This is the engine's air pre-cleaner, a short black stack with an overhanging rain cap, on the hood of a 1:87 grader.

Measure from the centre of its seat, z up. The seat is a flat round recess, 2.9 mm in diameter, in a hood roof about 1.0 mm thick, with a 1.7 mm hole through its middle. The hood is hollow underneath. A handrail runs past on the left, 1.5 mm from the axis and up to z 1.3. The cab roof's top is at z 11.5, and the stack must stay well below it.

The stack carries only itself and the odd touch of a finger. 20,000 a year.

A turned shape in black ABS does this without paint. The foot is 2.7 mm across, which leaves 0.1 mm all round in the recess, and the body widens only to 2.84 mm, so it passes the handrail. The cap is 4.1 mm across and starts at z 4.0, well above the rail. Its low dome ends at z 5.2.

The stack only widens from the peg up to the cap's rim, so a mould parted at that rim could pull along the axis. It parts in a plane through the axis instead, so that the runner can reach the peg's end, and each half lifts off sideways. A 1.5 mm peg, 1.6 mm long, goes right through the roof and is glued. The gate sits on the peg's end, where the hood hides its scar.

The model, in FreeCAD:

```python
"""Air intake."""

import math

import FreeCAD as App
import Part
from FreeCAD import Vector

STACK_PEG = 1.5


def corner_arc(before, corner, after, radius):
    """Start, middle and end of the arc that rounds a corner."""
    u = (before - corner).normalize()
    v = (after - corner).normalize()
    half = u.getAngle(v) / 2
    setback = radius / math.tan(half)
    middle = corner + (u + v).normalize() * (radius / math.sin(half) - radius)
    return corner + u * setback, middle, corner + v * setback


points = [
    Vector(x, 0, z)
    for x, z in [
        (0, -1.6),
        (STACK_PEG / 2, -1.6),
        (STACK_PEG / 2, 0),
        (1.35, 0),
        (1.42, 4.0),
        (2.05, 4.0),
        (2.05, 4.7),
        (1.1, 5.2),
        (0, 5.2),
    ]
]

lower = corner_arc(points[4], points[5], points[6], 0.15)
upper = corner_arc(points[5], points[6], points[7], 0.4)
crown = corner_arc(points[6], points[7], points[8], 2)

edges = Part.makePolygon(points[:5] + [lower[0]]).Edges
edges += [
    Part.Arc(*lower).toShape(),
    Part.LineSegment(lower[2], upper[0]).toShape(),
    Part.Arc(*upper).toShape(),
    Part.LineSegment(upper[2], crown[0]).toShape(),
    Part.Arc(*crown).toShape(),
    Part.LineSegment(crown[2], points[8]).toShape(),
    Part.LineSegment(points[8], points[0]).toShape(),
]
section = Part.Face(Part.Wire(edges))

intake = section.revolve(Vector(0, 0, 0), Vector(0, 0, 1), 360)

result = intake
Part.show(result)
```
